- Joins a transformer's winding end, soldered, to a ring lug or a flat link under an M4 screw.
- Datum: screw axis at the top of a plastic shelf 2.5 mm thick.
- The shelf ends 11.5 mm outward. Inward it has an opening 3.2 mm long and 4.4 mm wide, centred 6.8 mm from the axis; beyond that, the board's underside continues level with the shelf's.
- Side fins leave 11.2 mm. A loose M4 square nut, 7 mm wide, lies in a pocket under the axis.
- The winding end, 0.45 or 0.85 mm wire, arrives from the coil side beneath the shelf.
- Carries 2.08 A; the screw is tightened to 1.5 N m.
- Must stay in place with the screw out.
- Quantity: 240,000 a year.

The part must conduct, take solder and bend sharply, so it is 1 mm brass C260, stamped in a progressive die and tinned.

The pad is 9.4 x 10 mm. It covers the nut and fits between the fins with 0.6 mm a side. Its hole is a plain 4.5 mm, because the thread is in the nut.

Two tabs, each 4 mm wide, leave the pad. The inner one drops through the opening and is clinched under the board. The outer one wraps the shelf's end through 150° and hangs back toward the coil as the solder tag. Together they hold the plate without the screw. The first bends have a 1.25 mm inside radius, half the shelf's thickness. The clinch has 1.2 mm, so that the tinned strip does not crack.

The tag's 1.6 mm eye takes either wire. Beside it 2.4 mm² remains, or 0.9 A/mm² at full current.

The part in OpenSCAD (millimetres):

```openscad
/* Terminal plate. After fitting, the tail is clinched under the board's back wall and the tag is bent round the shelf's end; it hangs free between the lower fins. */

$fn = 96;
eps = 0.01;

SHELF_L = 37;
SHELF_T = 2.5;
WAY_X = 25.5;
WAY_HOLE = 4.5;

PLATE_T = 1;
PLATE_R = SHELF_T / 2;
PLATE_W = 10;
PLATE_L = 9.4;

// the tail is clinched along the grain and after tinning, so over a radius
TAB_W = 4;
TAIL_X = 5.2;
TAIL_L = 2;
TAIL_R = 1.2;

// solder tag
TAG_X = SHELF_L - WAY_X;
TAG_BEND = 150;
TAG_L = 8.5;
EYE_D = 1.6;
EYE_BACK = 2.6;

function radians(a) = a * PI / 180;

// each run is [flat, bend angle, inside radius]
TAIL_DROP = SHELF_T - PLATE_R - TAIL_R;
TAIL = [[TAIL_X, 90, PLATE_R], [TAIL_DROP, -90, TAIL_R], [TAIL_L, 0, 0]];
OPEN_TAIL = [[TAIL_X, 90, PLATE_R], [TAIL_DROP + TAIL_L + radians(90) * (TAIL_R + PLATE_T / 2), 0, 0]];
TAG = [[TAG_X, -TAG_BEND, PLATE_R], [TAG_L, 0, 0]];
OPEN_TAG = [[TAG_X, -90, PLATE_R], [TAG_L + radians(TAG_BEND - 90) * (PLATE_R + PLATE_T / 2), 0, 0]];

function along(way) = [cos(way), sin(way)];
function left(way) = [-sin(way), cos(way)];

// The strip's centre line, as [point, direction] pairs.
function centre_line(runs, t, at, way, i = 0) =
    i == len(runs) ? [] :
    let (
        flat = runs[i][0],
        angle = runs[i][1],
        r = sign(angle) * (runs[i][2] + t / 2),
        end = at + flat * along(way),
        centre = end + r * left(way),
        n = ceil($fn * abs(angle) / 360)
    )
    concat(
        [[at, way], [end, way]],
        n > 1 ? [for (k = [1 : n - 1]) let (w = way + angle * k / n) [centre - r * left(w), w]] : [],
        centre_line(runs, t, centre - r * left(way + angle), way + angle, i + 1)
    );

// The section of a strip that lies on the origin and runs through each [flat, bend angle, inside radius].
module strip(runs, t, way = 0) {
    line = centre_line(runs, t, [0, t / 2], way);
    polygon(concat(
        [for (p = line) p[0] + t / 2 * left(p[1])],
        [for (i = [len(line) - 1 : -1 : 0]) line[i][0] - t / 2 * left(line[i][1])]
    ));
}

// The place of the solder tag's eye, on its outer face.
module eye(tag) {
    flat = tag[0][0];
    angle = tag[0][1];
    radius = tag[0][2];
    length = tag[1][0];
    translate([flat, 0, -radius])
        rotate([0, -angle, 0])
            translate([length - EYE_BACK, 0, radius + PLATE_T])
                children();
}

clinched = true;

tag = clinched ? TAG : OPEN_TAG;
tail = clinched ? TAIL : OPEN_TAIL;

module plate() {
    difference() {
        union() {
            translate([-PLATE_L / 2, -PLATE_W / 2, 0])
                cube([PLATE_L, PLATE_W, PLATE_T]);
            rotate([90, 0, 0])
                linear_extrude(height = TAB_W, center = true) {
                    strip(tag, PLATE_T);
                    strip(tail, PLATE_T, 180);
                }
        }
        translate([0, 0, -eps])
            cylinder(d = WAY_HOLE, h = PLATE_T + 2 * eps);
        eye(tag)
            translate([0, 0, -PLATE_T - eps])
                cylinder(d = EYE_D, h = PLATE_T + 2 * eps);
    }
}

plate();
```
